- Carries the fixed half of a vertical lift: four guide blocks and the ball nut's block. Datum: saddle centre; x across, y up.
- Guide blocks stand on 41 mm spacers, 60 x 80 mm, at (±95, ±135); M8 threads on a 40 mm square, 10 mm deep in the blocks.
- Nut block: 110 x 90 mm at (0, 35); M10 threads at x = ±45, y = 5 and 65; two fixed 8 mm dowels at (±45, 35).
- Two upright cheeks, 350 mm long, stand 276.5 mm apart. Behind the saddle each steps in by 4 mm, as a stop for its back. M12 screws come through them at y = 0 and ±135. The saddle must rest on their top ends while it is screwed on.
- Rubber buffers with M8 studs at x = ±60, above and below.
- A cable chain moves 15 mm behind the back.
- Load: 4.1 kN down, 13.6 kN if the lift jams.
- 20 a year.

Guides and nut must agree, so everything on the front stands in seats milled to one depth, 3 mm, in one set-up. The blank is laser-cut S235. Its back is faced first, and the edges are milled from that face to 276 x 400 x 24 mm. The 0.5 mm left between the cheeks is for a shim.

The thickness comes from the edges. An M12 thread in a 24 mm edge keeps 6 mm of steel on each side, but only 3 mm in front where the outer threads run behind the guide blocks' seats. The threads at ±135 run between the guide blocks' screw holes.

All screw heads on the back are sunk 11 mm, so the chain passes a smooth face. That leaves 10 mm under the heads, and an M8 x 60 reaches 9 mm into a guide block.

One dowel of the nut block enters a round hole, the other a slot 10 mm long, so small errors in their spacing do not matter. A dowel in each side edge, 179 mm up, sits on the cheek's top end and sets the saddle's height while it is screwed. The dowels can slide forward off the cheeks, so the lift, already mounted on the saddle, hangs on the hoist until all six M12 screws are tight.

CAD program (CadQuery, mm):

```python
"""Saddle. Risers (the guide blocks' spacers) and nut block stand in seats of one depth; the screws are sunk, so that the lift's chain runs past a smooth back.

Drawn lying on its front: the origin is the centre of the front face, y runs up the saddle and z to its back. FRONT and BACK below are thus its lower and upper ends.
"""

import cadquery as cq

UP, DOWN, FRONT, BACK, RIGHT, LEFT = (0, 0, 1), (0, 0, -1), (0, -1, 0), (0, 1, 0), (1, 0, 0), (-1, 0, 0)


def both(size, middle=0):
    return middle - size, middle + size


def grid(xs, ys):
    return [(x, y) for x in xs for y in ys]


def row(count, pitch):
    return [(k - (count - 1) / 2) * pitch for k in range(count)]


PITCH = {4: 0.7, 5: 0.8, 6: 1, 8: 1.25, 10: 1.5, 12: 1.75, 16: 2}
TAP_DRILL = {4: 3.3, 5: 4.2, 6: 5, 8: 6.8, 10: 8.5, 12: 10.2, 16: 14}
CLEAR = {4: 4.5, 5: 5.5, 6: 6.6, 8: 9, 10: 11, 12: 13.5, 16: 17.5}
SINK = {8: (15, 9), 10: (18, 11), 12: (19, 16)}  # counterbore: diameter, depth
RUN_OUT = 3  # pitches drilled past a blind thread
LEAD_IN = 0.5
EDGE_BREAK = 0.5
DOWEL_D = 8
DOWEL_DEPTH, DOWEL_PRESS = 14, 7.97  # the dowels in the side edges are pressed in; those of the nut block slide in
DOWEL_FLOAT = 2  # the second dowel of a pair slides into a slot that is so much longer toward the first: it only sets the angle
CAP_T = 25
CAP_Z = 2550
BEAM_H = 260
BEAM_Z = CAP_Z + 2 * CAP_T + BEAM_H / 2
GUIDE_30 = (28, 26, 60, 98, 45, 40, 10)
RELIEF, SEAT_PLAY, SEAT_CORNER = 3, 2, 5.5  # milled seats: depth, play of the nut block's seat, corner radius; the walls stand off and locate nothing
SEAT_PLAY = 3 if False else SEAT_PLAY
CAR_TOP = 260
Z_RAIL_HALF = 95
NUT_BLOCK_W = 110
NUT_BLOCK_H = 90
NUT_BLOCK_Z = 2780
RISER_L = 80
SADDLE_W = 276
SADDLE_H = 400
SADDLE_T = 24
SADDLE_THREAD = 28
SADDLE_CHAMFER = 1
SADDLE_SINK = 11
SADDLE_Z = BEAM_Z + CAR_TOP - SADDLE_H / 2
SADDLE_ROWS = row(3, 135)
BUMPER_X = both(60)
BUMPER_THREAD = 14
Z_BLOCKS = grid(both(Z_RAIL_HALF), SADDLE_ROWS[::2])
RISER_HOLES = grid(both(GUIDE_30[5] / 2), both(GUIDE_30[5] / 2))
SADDLE_BLOCK_HOLES = [(x + u, y + v) for x, y in Z_BLOCKS for u, v in RISER_HOLES]
NUT_BLOCK_TAPS = grid(both(45), both(30, NUT_BLOCK_H / 2))
NUT_BLOCK_DOWELS = grid(both(45), [NUT_BLOCK_H / 2])
SADDLE_NUT_HOLES, SADDLE_DOWELS = ([(x, NUT_BLOCK_Z + z - SADDLE_Z) for x, z in holes] for holes in (NUT_BLOCK_TAPS, NUT_BLOCK_DOWELS))
SEAT_END = 12  # a seat is that much longer than what stands in it, for the cutter's corners
SADDLE_SEATS = ([(centre, (GUIDE_30[2] + 1, RISER_L + SEAT_END)) for centre in Z_BLOCKS]
                + [((0, SADDLE_DOWELS[0][1]), (NUT_BLOCK_W + SEAT_END, NUT_BLOCK_H + SEAT_PLAY))])
CHEEK_L = 350
SADDLE_REST = (CHEEK_L + DOWEL_D) / 2


def facing(body, origin, across, normal):
    """The body, with a workplane whose z points along normal."""
    return body.copyWorkplane(cq.Workplane(cq.Plane(origin=origin, xDir=across, normal=normal)))


def tapped(body, points, d, depth):
    """Blind threads, with the tap drill's run-out."""
    return body.pushPoints(points).cboreHole(TAP_DRILL[d], d, depth, depth + RUN_OUT * PITCH[d])


def eased(body, points, d, depth=None):
    """Holes with lead-in chamfers on their mouths."""
    return body.pushPoints(points).cskHole(d, d + 2 * LEAD_IN, 90, depth)


def dowel_slot(point, z):
    """Lies along x, with a lead-in round its mouth."""
    mouth = cq.Workplane("XY", origin=(*point, z))
    slot = mouth.slot2D(DOWEL_FLOAT + DOWEL_D, DOWEL_D).extrude(DOWEL_DEPTH)
    lead_in = (
        cq.Workplane("XY", origin=(*point, z))
        .slot2D(DOWEL_FLOAT + DOWEL_D + 2 * LEAD_IN, DOWEL_D + 2 * LEAD_IN)
        .extrude(LEAD_IN, taper=45)
    )
    return slot.union(lead_in)


def milled_seat(centre, size):
    """A shallow pocket in the front, given by its centre and its size."""
    return cq.Workplane("XY").center(*centre).rect(*size).extrude(RELIEF).edges("|Z").fillet(SEAT_CORNER)


part = (
    cq.Workplane("XY")
    .box(SADDLE_W, SADDLE_H, SADDLE_T, centered=(True, True, False))
    .edges("|Y and >Z").chamfer(SADDLE_CHAMFER)
    .edges("<Z or (|X and >Z)").chamfer(EDGE_BREAK)
)
for centre, size in SADDLE_SEATS:
    part = part.cut(milled_seat(centre, size))

part = facing(part, (0, 0, SADDLE_T), RIGHT, UP)
for holes, d in ((SADDLE_BLOCK_HOLES, 8), (SADDLE_NUT_HOLES, 10)):
    part = part.pushPoints(holes).cboreHole(CLEAR[d], SINK[d][0], SADDLE_SINK)

hole, slot = SADDLE_DOWELS
part = eased(facing(part, (*hole, RELIEF), RIGHT, DOWN), [(0, 0)], DOWEL_D)
part = part.cut(dowel_slot(slot, RELIEF))

for way, side, end in ((-1, LEFT, FRONT), (1, RIGHT, BACK)):
    part = facing(part, (way * SADDLE_W / 2, 0, SADDLE_T / 2), BACK, side)
    part = tapped(part, [(y, 0) for y in SADDLE_ROWS], 12, SADDLE_THREAD)
    part = eased(part, [(SADDLE_REST, 0)], DOWEL_PRESS, DOWEL_DEPTH)
    part = facing(part, (0, way * SADDLE_H / 2, SADDLE_T / 2), RIGHT, end)
    part = tapped(part, [(x, 0) for x in BUMPER_X], 8, BUMPER_THREAD)

result = part
```
